- Last gear of a disc drive in a window cleaning robot: 5 to 1 from its pinion, 28 rpm, 2 N m at peak, both directions, greased for life.
- Datum: the gear's axis; z from the glass.
- Pinion: brass, 12 teeth, module 0.8, 20°, profile shift +0.3, at 28.8 mm centres. Its free teeth run from z 31.9 to 40.4.
- Shaft: hexagon 8.4 mm across flats from a shoulder at z 31.6 to z 41.6, with an E-clip from z 41.7. The gear must sit on it without play.
- A worm wheel turns above, from z 40.4 up, and comes within 13.1 mm of the axis.
- The case leaves a radius of 25.7 mm and a floor at z 30.8; a fixed bush ends at z 31.3.
- Needed: 100,000 a year.

Acetal runs quietly on brass and is moulded with finished teeth. The ratio gives 60 teeth. A shift of -0.3 answers the pinion's +0.3, so the centres stay at 28.8 mm.

At 2 N m the teeth carry 2/0.024 = 83 N. With a width of 8 mm and a form factor near 0.4 that is about 32 MPa at the root, fit for short peaks. The teeth end at z 39.9, half a millimetre under the worm wheel.

A solid disc 8 mm thick would sink and pull the teeth out of round, so a 2.6 mm web joins a rim 2.3 mm deep below the roots to the hub. The hub rises to z 41.6, well clear of the worm wheel beside it, and gives the hexagon its full 10 mm. The bore is 0.09 mm tight, which takes out play when the disc reverses. Its lower end flares over 0.6 mm to start on the shaft.

CAD program (CadQuery, mm):

```python
"""Output gear."""

from math import acos, cos, degrees, pi, radians, sin, tan
import cadquery as cq

DRAFT = 1
SPUR_M = 0.8
GEAR_TEETH = 60
SHIFT = 0.3
PRESSURE_ANGLE = 20
IDLER_ANGLE = 36
LOWER_BUSH = (10, 13, 8)
BUSH_FLANGE_T = 1.5
SPIGOT_Z = 24.8
LOWER_BUSH_Z = SPIGOT_Z - BUSH_FLANGE_T
GEAR_Z = 31.9
GEAR_W = 8
GEAR_WEB = 2.6
GEAR_HEX = 8.4
GEAR_SEAT_Z = LOWER_BUSH_Z + LOWER_BUSH[2] + 0.3
GEAR_HUB_Z = 41.6


def half_section(*points):
    """A profile in the xz plane, to revolve about z."""
    return cq.Workplane("XZ").polyline(points).close()


def post(d, root, tip, angle=DRAFT):
    """Round boss, d across at the tip and wider by the draft at the root."""
    root_r = d / 2 + abs(tip - root) * tan(radians(angle))
    return half_section((0, root), (root_r, root), (d / 2, tip), (0, tip)).revolve(360, (0, 0, 0), (0, 1, 0))


def hexagon(flats, z):
    corner_r = flats / 2 / cos(pi / 6)
    return cq.Workplane(origin=(0, 0, z)).polyline([polar(corner_r, 60 * k) for k in range(6)]).close()


def polar(r, angle):
    return r * cos(radians(angle)), r * sin(radians(angle))


def gear_outline(module, teeth, shift=0, backlash=0.1, turn=0):
    """Involute teeth with round roots; one tooth points along the angle turn."""
    pitch_r, alpha = module * teeth / 2, radians(PRESSURE_ANGLE)
    base_r, tip_r, root_r = pitch_r * cos(alpha), pitch_r + module * (1 + shift), pitch_r - module * (1.25 - shift)
    foot_r = root_r + 0.2 * module

    def half_angle(r):
        roll = acos(base_r / max(r, base_r))
        return degrees((pi / 2 + 2 * shift * tan(alpha)) / teeth - backlash / (2 * pitch_r) + tan(alpha) - alpha - tan(roll) + roll)

    middle_r, step = (foot_r + tip_r) / 2, 360 / teeth
    outline = cq.Workplane().moveTo(*polar(foot_r, turn - half_angle(foot_r)))
    for middle in (turn + k * step for k in range(teeth)):
        outline = (
            outline
            .threePointArc(polar(middle_r, middle - half_angle(middle_r)), polar(tip_r, middle - half_angle(tip_r)))
            .lineTo(*polar(tip_r, middle + half_angle(tip_r)))
            .threePointArc(polar(middle_r, middle + half_angle(middle_r)), polar(foot_r, middle + half_angle(foot_r)))
            .threePointArc(polar(root_r, middle + step / 2), polar(foot_r, middle + step - half_angle(foot_r)))
        )
    return outline.close()


def make_output_gear():
    rim_r, hub_r = SPUR_M * (GEAR_TEETH / 2 - 1.25 - SHIFT) - 2.3, GEAR_HEX / 2 + 3
    top, middle, bore = GEAR_Z + GEAR_W, GEAR_Z + GEAR_W / 2, GEAR_HEX - 0.09
    gear = gear_outline(SPUR_M, GEAR_TEETH, -SHIFT, 0.12, IDLER_ANGLE).extrude(GEAR_W).translate((0, 0, GEAR_Z))
    for face, floor in ((GEAR_Z, middle - GEAR_WEB / 2), (top, middle + GEAR_WEB / 2)):
        recess = half_section((hub_r, face), (rim_r, face), (rim_r - 0.3, floor), (hub_r + 0.3, floor))
        gear = gear.cut(recess.revolve(360, (0, 0, 0), (0, 1, 0)))
    return (
        gear
        .union(post(2 * hub_r - 0.1, top, GEAR_HUB_Z))
        .union(post(2 * hub_r - 0.1, GEAR_Z, GEAR_SEAT_Z))
        .cut(hexagon(bore, GEAR_SEAT_Z).extrude(GEAR_HUB_Z - GEAR_SEAT_Z))
        .cut(hexagon(bore + 0.5, GEAR_SEAT_Z).extrude(0.6, taper=25))
    )


result = make_output_gear()
```
